This part closes the gearbox of a toy's leg and carries the leg's shaft.

Datum: shaft axis on the case's open face, z outward.
- Case, at its open face: x −12.2 to 33.7, y ±15.0 mm; corners R11.8 at the shaft end, R3.3 at the other; wall 1.1. Draft widens it to x −12.4 to 33.9, y ±15.2 at its back, 18 mm below. Bosses with 1.65 mm holes at (31, ±12.3) and (−3.5, ±12.4).
- Nylon shaft: 7 mm journal, 55 rpm, greased. Its 9 mm flange ends at z −0.1.
- Steel pins, 1.5 mm, end at (11.2, 5.5, −1.0), (14.8, −3.4, 0) and (24.3, −2.0, 2.4). Their spacing scatters by 0.12 mm.
- Gears on these pins end at z −3.7, −2.0 and −0.3, and need stops with 0.1 mm play.
- Angle sensor, 16 mm, seats round the shaft at z 2.3; screw at (4.5, −9.5).
- 90 N outward on the shaft.
- 400,000 a year.

The shaft can run straight in the cover if the plastic is right. Acetal against a greased nylon journal needs no bush, so the bearing is a moulded 7.1 mm bore.

A pull on the leg sets the load path. The 9 mm flange bears on 19.4 mm² round the bore's lead-in, 4.6 MPa at 90 N. The plate is 1.5 mm thick and grows to 2.3 mm in a pad round the shaft, which also seats the sensor. Two ribs, 2.4 mm deep, run 5.6 mm to either side of the axis, and the screws at y ±12.4 take the load into the case. A lip inside the case wall locates the shaft end.

Three round bores could jam on pins whose spacing scatters. Only the pin nearest the shaft gets a round bore. The other two stand in slots with 0.3 mm of travel that point at it. A boss round each pin stops its gear with 0.1 mm of play.

The model, in build123d:

```python
"""Gear cover. Here z counts from the case's back, so the datum, the case's open face, lies at z = 18."""

import functools
import math
from build123d import *

DRAFT = 0.6
RIB = 1.15  # at its crest
SMALL_PILOT, SMALL_CLEAR = 1.65, 2.2  # for 2 mm tapping screws
SMALL_BOSS_D = 4.0
FINE, COARSE, PINION_TEETH, WHEEL_TEETH, OUTPUT_TEETH = 0.4, 0.5, 10, 38, 40
FINE_CENTRES, COARSE_CENTRES = FINE * (PINION_TEETH + WHEEL_TEETH) / 2, COARSE * (PINION_TEETH + OUTPUT_TEETH) / 2
MOTOR_AT = Vector(24, 7.6)
GEAR1_AT = MOTOR_AT + Vector(FINE_CENTRES, 0).rotate(Axis.Z, -88)
GEAR3_AT = Vector(COARSE_CENTRES, 0).rotate(Axis.Z, 26)
GEAR2_AT = GEAR3_AT + ((GEAR1_AT - GEAR3_AT).normalized() * FINE_CENTRES).rotate(Axis.Z, -math.degrees(math.acos((GEAR1_AT - GEAR3_AT).length / 2 / FINE_CENTRES)))
PIN_D = 1.5
CASE_X, CASE_HALF, CASE_WALL, CASE_HIGH, CASE_CORNERS = (-12.4, 33.9), 15.2, 1.4, 18, (12, 3.5)
COVER_THICK = 1.5
COVER_SCREWS = ((31, 12.3), (31, -12.3))
BEARING_SCREWS, BEARING_PAD_D, COVER_RIB_X, COVER_LIP = ((-3.5, 12.4), (-3.5, -12.4)), 29.8, 5.6, (1.3, 2.4)  # a pull on the leg goes through a thick, ribbed pad to a screw on either side
SHORT_PINION = 3.5
WHEEL_WIDE = 1.4
LONG_PINION = 7.9
LAST_WHEEL = 3
GEAR1_Z = 12.8
GEAR2_Z = 11.1
GEAR3_Z = 3.4
END_PLAY = 0.1
GATE_R = 4.2
GATE_DIMPLE = (2.4, 0.55)
GATE_RELIEF = 0.4  # the cover stands back so far over the path of the first gear's gate
PINS = ((GEAR1_AT, 10.4, 10, 0.45), (GEAR2_AT, 8, 10, 0.45), (GEAR3_AT, 1, 16, 0.7))  # (centre, foot, length, room over it: ISO 2338's tolerance and 0.2)
PIN_SLIP = 0.02
LEAD_IN = 0.3
PIN_TRAVEL = 0.3  # of the short pins in the cover's slots: the pins' distances scatter by 0.12 either way
THRUST_OFFSET = 0.65  # of the cover's thrust bosses from their pins, away from the tooth tips of the wheel beside each
OUTER_JOURNAL = 7
JOURNAL_PLAY = 0.1
SENSOR_Z = 20.3
SENSOR_SCREW = (4.5, -9.5)


def cone(start, way, d, long, draft=0.0):
    """A round boss or hole from start along way; it widens by draft."""
    plane, end = Plane(start, z_dir=way), d / 2 + long * math.tan(math.radians(draft))
    return Solid.make_cone(d / 2, end, long, plane) if draft else Solid.make_cylinder(d / 2, long, plane)


def pilot(start, way, d, deep):
    """The hole for a tapping screw; it narrows toward its floor."""
    return cone(start, way, d, deep, -DRAFT)


def both(*spot):
    return [(s * spot[0], *spot[1:]) for s in (1, -1)]


Z = Vector(0, 0, 1)


def mouth_cone(at, way, d, long=LEAD_IN):
    """The lead-in of a bore of diameter d that opens at `at` toward way."""
    return cone(Vector(at) - way * long, way, d, long, 45)


def case_outline(inset=0.0, start=CASE_X[0], end=CASE_X[1]):
    """The gearbox's outline, or the part of it between start and end."""
    with BuildSketch() as outline:
        with Locations((CASE_X[0] + inset, 0)):
            Rectangle(CASE_X[1] - CASE_X[0] - 2 * inset, 2 * (CASE_HALF - inset), align=(Align.MIN, Align.CENTER))
        fillet(outline.vertices().group_by(Axis.X)[0], CASE_CORNERS[0] - inset)
        fillet(outline.vertices().group_by(Axis.X)[-1], CASE_CORNERS[1] - inset)
        with Locations((start, 0)):
            Rectangle(end - start, 40, align=(Align.MIN, Align.CENTER), mode=Mode.INTERSECT)
    return outline.sketch


GEAR_FACES = ((GEAR1_Z, GEAR1_Z + SHORT_PINION + WHEEL_WIDE), (GEAR2_Z, GEAR2_Z + SHORT_PINION + WHEEL_WIDE), (GEAR3_Z, GEAR3_Z + LONG_PINION + LAST_WHEEL))


def pin_bores(fit):
    return [cone(at + Z * foot, Z, PIN_D + fit, long + room) for at, foot, long, room in PINS]


def pin_slots():
    """The long pin's round bore locates the cover. The short pins stand in slots that point at that bore, so it goes on however the two pieces have shrunk."""
    slots = []
    for (at, foot, long, room), (_, face) in zip(PINS[:2], GEAR_FACES):
        throat = face + END_PLAY + LEAD_IN
        with BuildPart() as slot:
            with BuildSketch(Plane(at + Z * throat, x_dir=GEAR3_AT - at, z_dir=Z)) as outline:
                SlotCenterToCenter(PIN_TRAVEL, PIN_D + PIN_SLIP)
            extrude(amount=foot + long + room - throat)
            extrude(outline.sketch, amount=-LEAD_IN, taper=-45)
        slots.append(slot.part)
    return slots


def gate_relief():
    at, wide = GEAR1_AT + Z * CASE_HIGH, GATE_DIMPLE[0]
    return cone(at, Z, 2 * GATE_R + wide, GATE_RELIEF, -45) - cone(at, Z, 2 * GATE_R - wide, GATE_RELIEF, 45)


@functools.cache
def make_gear_cover():
    top, (_, foot, long, room) = CASE_HIGH + COVER_THICK, PINS[0]
    with BuildPart() as frame:  # locating lip, with a lead-in, and a rib on either side of the shaft
        extrude(Pos(0, 0, CASE_HIGH) * case_outline(CASE_WALL), amount=0.5 - COVER_LIP[1])
        extrude(Pos(0, 0, CASE_HIGH + 0.5 - COVER_LIP[1]) * case_outline(CASE_WALL), amount=-0.5, taper=40)
        with BuildSketch(Plane.XY.offset(CASE_HIGH)):
            add(case_outline(CASE_WALL + COVER_LIP[0]))
            with Locations(*both(COVER_RIB_X, 0)):
                Rectangle(RIB, 2 * CASE_HALF, mode=Mode.SUBTRACT)
            with Locations(*BEARING_SCREWS):
                Circle(SMALL_BOSS_D / 2 + 1.3, mode=Mode.SUBTRACT)
        extrude(amount=-COVER_LIP[1], mode=Mode.SUBTRACT)
        split(bisect_by=Plane.YZ.offset(COVER_RIB_X + RIB / 2), keep=Keep.BOTTOM)
        add([cone((x, y, CASE_HIGH), -Z, SMALL_BOSS_D + 0.4, COVER_LIP[1]) for x, y in BEARING_SCREWS], mode=Mode.SUBTRACT)
    with BuildPart() as cover:
        extrude(Pos(0, 0, CASE_HIGH) * case_outline(0.2), amount=COVER_THICK)
        with BuildSketch(Plane.XY.offset(top)):
            Circle(BEARING_PAD_D / 2)
            add(case_outline(0.2), mode=Mode.INTERSECT)
        extrude(amount=SENSOR_Z - top)
        add(frame.part)
        add([cone(GEAR1_AT + Z * (foot + long + room + 0.8), -Z, 3.8, 3, DRAFT), cone((*SENSOR_SCREW, SENSOR_Z), -Z, SMALL_BOSS_D + 0.2, 5.3, -DRAFT)])
        for at, (_, z), neighbour in zip((GEAR1_AT, GEAR2_AT, GEAR3_AT), GEAR_FACES, (MOTOR_AT, GEAR1_AT, GEAR2_AT)):
            add(cone(at + (at - neighbour).normalized() * THRUST_OFFSET + Z * top, -Z, 4.3, top - z - END_PLAY, -DRAFT))  # thrust boss, set off from the wheel beside it
        add([pin_bores(PIN_SLIP)[2], mouth_cone(GEAR3_AT + Z * (GEAR_FACES[2][1] + END_PLAY), -Z, PIN_D + PIN_SLIP, 0.35), *pin_slots(), gate_relief()], mode=Mode.SUBTRACT)
        add([cone((at[0], at[1], 12), Z, d, 10) for at, d in (((0, 0), OUTER_JOURNAL + JOURNAL_PLAY), *((at, SMALL_CLEAR) for at in COVER_SCREWS + BEARING_SCREWS))], mode=Mode.SUBTRACT)
        add([mouth_cone(Z * CASE_HIGH, -Z, OUTER_JOURNAL + JOURNAL_PLAY, 0.2), pilot((*SENSOR_SCREW, SENSOR_Z), -Z, SMALL_PILOT, 6)], mode=Mode.SUBTRACT)
    return cover.part


result = make_gear_cover()
```
